- This heated bar closes the last edge of a lithium pouch cell, up to 180 mm wide, against a matching bar above.
- The seal must be 5 wide, at 180 to 200 °C within 3 °C, under at least 0.6 MPa. The press gives 716 N. Hot within 10 minutes.
- Datum: middle of the bar's back; x along it, y rearward, z up. The seal lies at z 31. The cell swells to 5 below that, right beside the seal.
- Back: a mica insulator, 200 x 20, with 6 mm holes at x 0, ±43 and ±86.
- Heater: 300 W cartridge, 10 x 200, entering from the right.
- Thermocouple: M6, 12 long, with a 10 mm hexagon, on the front. The cell tray passes above it, as low as z 15.
- Thermal cut-out on the rear: 16 across, M3 screws 24 apart.
- Vacuum, some electrolyte. 200 bars a year.

Even heat and a true 5 mm face are what count. Brass C360 conducts heat several times better than stainless steel, and it mills, gun-drills and laps well.

- **Nose:** 5 wide, 200 long and 6 high. The press gives 716 / (200 x 5) = 0.72 MPa. The shoulders lie 6 below the seal, so a cell that swells by 5 clears them. The face is lapped last.
- **Heater bore:** 10, straight through, its axis 13 under the face, so the cartridge heats the whole length. An M4 set screw holds it.
- **Heating time:** the bar weighs about 0.73 kg, and 0.73 x 380 x 180 = 50 kJ. At 300 W that is some 3 minutes before losses.
- **Back:** five M5 threads 8.2 deep, whose drill stops 2.4 short of the bore.
- **Thermocouple:** at z 7 its hexagon reaches only z 12.8, under the tray.
- **Cut-out:** two M3 threads in the flat rear face, so it can be pressed against the metal that it guards.

The part in build123d (millimetres):

```python
"""Lower bar. From the middle of its back, the sealing face upward."""

from build123d import *

PITCH = {3: 0.5, 4: 0.7, 5: 0.8, 6: 1, 8: 1.25, 10: 1.5}  # ISO 261
BAR_L, BAR_W, BAR_H, NOSE_W, NOSE_H, BAR_CHAMFER = 200, 20, 25, 5, 6, 4  # shut, the shoulders clear the thickest cell
BAR_SCREWS = [(43 * k, 0) for k in range(-2, 3)]
HEATER_D = 10
HEATER_Z = 18
HEATER_SCREW_X = -78
PROBE_X = 78
PROBE_Z = 7
PROBE_L = 12
CUTOUT_X = 60
CUTOUT_Z = 9
CUTOUT_PITCH = 24
BAR_THREAD, PROBE_THREAD, CUTOUT_THREAD = 8.2, PROBE_L + 1.5, 6.5  # depths
X, Y, Z = Vector(1, 0, 0), Vector(0, 1, 0), Vector(0, 0, 1)
ABOVE, BELOW = (Align.CENTER, Align.CENTER, Align.MIN), (Align.CENTER, Align.CENTER, Align.MAX)
CUT = Mode.SUBTRACT


def facing(point, way, across=None):
    """A place at point whose z runs along way, and whose x along across."""
    if across is None:
        across = Y if abs(Vector(way).X) > 0.9 else X
    return Location(Plane(origin=point, x_dir=across, z_dir=way))


def drilled(d, depth):
    Cylinder(d / 2, depth, align=BELOW, mode=CUT)


def tapped(d, depth):
    """A blind thread, drilled three pitches deeper."""
    drilled(d, depth)
    drilled(round(d - PITCH[d], 1), depth + 3 * PITCH[d])


with BuildPart() as bar:
    Box(BAR_L, BAR_W, BAR_H, align=ABOVE)
    chamfer(bar.edges().filter_by(Axis.X).group_by(Axis.Z)[-1], BAR_CHAMFER)
    with Locations((0, 0, BAR_H)):
        Box(BAR_L, NOSE_W, NOSE_H, align=ABOVE)
    with Locations(facing((BAR_L / 2, 0, HEATER_Z), X)):
        drilled(HEATER_D, BAR_L)
    with Locations(*[facing((x, y, 0), -Z) for x, y in BAR_SCREWS]):
        tapped(5, BAR_THREAD)
    with Locations(facing((HEATER_SCREW_X, -BAR_W / 2, HEATER_Z), -Y)):
        drilled(4, BAR_W / 2)  # tapped into the bore
    with Locations(facing((PROBE_X, -BAR_W / 2, PROBE_Z), -Y)):
        tapped(6, PROBE_THREAD)
    with Locations(facing((CUTOUT_X, BAR_W / 2, CUTOUT_Z), Y)):
        with GridLocations(CUTOUT_PITCH, 0, 2, 1):
            tapped(3, CUTOUT_THREAD)

result = bar.part
```
